This conductor joins two groups of nine battery cells in series, on top of a drum-shaped pack.

- Measured from the drum's axis, the first group's cells stand at x = 22.6(a + b/2), y = 19.57b mm, with a = 1 to 3 and b = 0 to 4 - a. The second group is the same pattern turned by 60 degrees.
- All poles lie 1.2 mm below the plastic face that carries the conductor, each in a 12 mm round window.
- A 3 mm locating peg stands at (45.2, 26.1) mm, and another 60 degrees on.
- Plastic fences, 2.4 mm wide, part it from its neighbours; their centrelines run 9.8 mm outside the outer row of cells.
- Outside, it is bounded by a rim fence of 92 mm inner radius and by round fences, 11.6 mm across, about the pack's posts, which stand at 88 mm radius, every 60 degrees from the x axis.
- The pack gives 205 A, or 266 A at peak. Each cell must be welded on, and gas from a failed cell must get out.
- 1,200 a year.

The conductor has to lie flat on plastic yet touch eighteen poles 1.2 mm lower. I punch it from soft copper, 0.6 mm thick, and lance a bridge down at every cell. No separate links are needed, and the copper stays bright for welding.

Each bridge is 9 x 2.5 mm, so it fits inside the 12 mm window. It stays attached at both ends by legs that slope at 45 degrees and thin to 0.42 mm, which gives 2 x 1.06 mm² for a cell's 205/9 = 22.8 A, or 10.7 A/mm². Each leg is only 1.7 mm long and makes about 4 mW, which the plate carries off easily. The slits beside it let gas escape.

Between the two groups the full 205 A crosses at least 55 mm of width. That is 33 mm² and about 6 A/mm².

The edges leave a 3 mm gap to the next plate, in which the 2.4 mm fence stands. Two 3.2 mm holes drop over the pegs and hold the plate in place for welding.

CAD program (CadQuery, mm):

```python
"""Upper bus plate."""

import math
import cadquery as cq

CELL_PITCH = 22.6
GROUPS = 6
HOLDER_LIP = 1.2
PEG_D = 3
BUS_T = 0.6
BUS_GAP = 3
BRIDGE = (9, 2.5)


def lattice(a, b):
    return CELL_PITCH * (a + b / 2), CELL_PITCH * b * math.sqrt(3) / 2


GROUP_CELLS = [lattice(a, b) for a in (1, 2, 3) for b in range(5 - a)]  # nine in parallel fill one sixth of the drum
BUS_EDGE, PEG = (1 - BUS_GAP / lattice(0, 1)[1]) / 2, lattice(4 / 3, 4 / 3)  # how many rows a plate reaches past its outer cells' centres


def bus_corners(groups):
    """The outline of the copper that lies on one group of cells, or on two neighbours."""
    g = BUS_EDGE
    rest = [(1 - g, 3 + g)] if groups == 1 else [(0, 3 + g), (-1, 4 + g), (-3 - g, 4 + g), (-3 - g, 4), (1 - g, 0)]
    return [lattice(*corner) for corner in [(1 - g, -g), (3 + g, -g), (3 + g, 1), (1, 3 + g), *rest]]


def over_groups(points, groups, turn=0):
    turns = [cq.Location((0, 0, 0), (0, 0, 1), turn + 360 * k / GROUPS) for k in range(groups)]
    return [(t * cq.Location((x, y, 0))).toTuple()[0] for t in turns for x, y in points]


def bus_plan(groups, turn=0):
    return (
        cq.Workplane("XY")
        .polyline(over_groups(bus_corners(groups), 1, turn))
        .close()
        .pushPoints(over_groups([PEG], groups, turn))
        .circle(PEG_D / 2 + 0.1)
    )


groups = 2
turn = 0

length, width = BRIDGE
underside = [(-length / 2, 0), (HOLDER_LIP - length / 2, -HOLDER_LIP), (length / 2 - HOLDER_LIP, -HOLDER_LIP), (length / 2, 0)]
bridge = (
    cq.Workplane("XZ")
    .polyline(underside + [(u, v + BUS_T) for u, v in underside[::-1]])
    .close()
    .extrude(width / 2, both=True)
)

cells = over_groups(GROUP_CELLS, groups, turn)
bridges = cq.Workplane("XY").pushPoints(cells).eachpoint(lambda loc: bridge.val().moved(loc))
plate = (
    bus_plan(groups, turn)
    .pushPoints(cells)
    .rect(length, width)
    .extrude(BUS_T)
    .union(bridges)
)

result = plate
```
